This part closes one end of a control box in a damp barn cabinet; the same part closes the other end. Datum: middle of the box's back, at the end's outer face; x outward, y along the end, z toward the cover.

- The box body is a folded channel, 300 mm high outside, 76 mm deep. At its mouth it has lips that reach y ±170.
- A flat cover and a gasket, 3 mm thick and 20 mm wide, lie on the rim at z 76 all round.
- Two M5 cover screws at x 12, y ±90 need press-in nuts in 6.4 mm holes.
- The box must pass a cabinet opening 30 mm wider than its end face on this side.
- Sealing: IP65.
- 300 a year.

IP65 depends on an unbroken, flat seat for the gasket. The end is therefore one piece of sheet with a single fold: a wall 76 mm deep and a lip that reaches 20 mm outward, as wide as the gasket. The wall and lip are both 340 mm long, so they reach as far as the channel's own lips and close the corners of the rim. The seams can then be welded all round and dressed flush.

The sheet is 1.2 mm stainless steel 304, laser cut and folded with a 1.2 mm inner radius. Any thicker sheet would only add mass, as the end carries little more than the gasket's pressure. With 20 mm of lip, 10 mm remains to the edge of the cabinet opening.

The two 6.4 mm holes for the nuts lie in the lip, 12 mm out from the wall.

CAD program (CadQuery, mm):

```python
"""Box end. Welded all round to the box, and dressed flush under the gasket; origin on its outer face."""

import cadquery as cq

THIN = 1.2
CLINCH_HOLE = 6.4
BOX_W = 360
BOX_H = 300
BOX_D = 76
BOX_LIP = 20
BOX_FACE = (BOX_W + 2 * BOX_LIP, BOX_H + 2 * BOX_LIP)
BOX_COVER_SCREWS = [(x, side * (BOX_H / 2 + 12)) for x in (-110, 110) for side in (-1, 1)] + [(side * (BOX_W / 2 + 12), y) for side in (-1, 1) for y in (-90, 90)]

end = (
    cq.Workplane("XZ")
    .polyline([
        (0, 0),
        (0, BOX_D - THIN),
        (BOX_LIP, BOX_D - THIN),
        (BOX_LIP, BOX_D),
        (-THIN, BOX_D),
        (-THIN, 0),
    ])
    .close()
    .extrude(BOX_FACE[1] / 2, both=True)
)
end = end.edges(cq.selectors.NearestToPointSelector((0, 0, BOX_D - THIN))).fillet(THIN)
end = end.edges(cq.selectors.NearestToPointSelector((-THIN, 0, BOX_D))).fillet(2 * THIN)

holes = (
    cq.Workplane("XY")
    .pushPoints([(x - BOX_W / 2, y) for x, y in BOX_COVER_SCREWS[-2:]])
    .circle(CLINCH_HOLE / 2)
    .extrude(BOX_D)
)

result = end.cut(holes)
```
